- Closes the window in a machine's steel door. Operators watch trays move behind it, and it keeps their hands out.
- Datum: the middle of the window, on the door's inner face. The window is 486 mm wide and 738 mm high, with two opposite corners cut off by 102 x 90 mm.
- Four M4 studs stand on the inner face at 257 mm to either side and 309 mm up and down. They stick out 10.5 mm, and a nut of 3.2 mm goes on each.
- Room on the inner face: 292 mm to either side of the middle, 460 mm up and down.
- It may be knocked by a hand or a falling tray, and must not shatter.
- Indoors, 15 to 35 °C.
- 12 a year.

The pane has to be clear and survive a knock, so I use polycarbonate: it bends where acrylic would crack. Sheet of 4.76 mm leaves room for the nut on a 10.5 mm stud.

I make it a plain rectangle of 540 x 792 mm. It laps the window by 27 mm all round and covers the two cut corners as well, so its outline needn't follow them. The studs then stand 13 mm in from its edges.

The holes are 5.5 mm for studs of 4 mm. Over the 766 mm between the top and bottom studs, polycarbonate grows about 0.9 mm more than steel in 20 K, and the play takes that up. A router cuts outline and holes in one set-up, with corners of 10 mm radius. A push from outside bears on the fourteen nuts alone, so the pane will bow inward under a hard lean. On the door's present four studs alone, it doesn't keep hands out: 50 N at the middle of a long edge, taken by a strip 270 mm wide over the 618 mm between studs, bends that edge about 44 mm away from the door. So the pane has ten more holes, and I ask the door's designer for ten more M4 studs to match, as long as the four: four at 257 mm to either side and 103 mm up and down, and six at 383 mm up and down, in the middle and 190 mm to either side. With at most 206 mm between studs, the same push on a strip 100 mm wide opens about 4 mm.

The model, in CadQuery:

```python
"""Door pane, drawn in its place in the machine: x points out of the door and z up, and the middle of the window on the door's inner face is at (378.48, 0, 1617)."""

import cadquery as cq


def both(value, middle=0):
    return middle - value, middle + value


PANEL_T = 1.52
PANE_T = 4.76
TOWER_X = 380
DOOR_WINDOW = ((-243, 243), (1248, 1986))
PANE_LAP, STUD_LAP = 27, 14


def door_studs():
    """At most 206 apart all round, so that a push on an edge opens no way for a hand."""
    (_, y), (low, high) = DOOR_WINDOW
    heights = (low + 60, *both(103, (low + high) / 2), high - 60)
    sides = [(v, z) for v in both(y + STUD_LAP) for z in heights]
    return sides + [(v, z) for v in (0, *both(190)) for z in (low - STUD_LAP, high + STUD_LAP)]


(left, right), (low, high) = DOOR_WINDOW
inner_face = cq.Workplane("YZ", origin=(TOWER_X - PANEL_T, 0, 0))

pane = (
    inner_face
    .center((left + right) / 2, (low + high) / 2)
    .rect(right - left + 2 * PANE_LAP, high - low + 2 * PANE_LAP)
    .extrude(-PANE_T)
    .edges("|X")
    .fillet(10)
)
holes = inner_face.pushPoints(door_studs()).circle(5.5 / 2).extrude(-PANE_T)

result = pane.cut(holes)
```
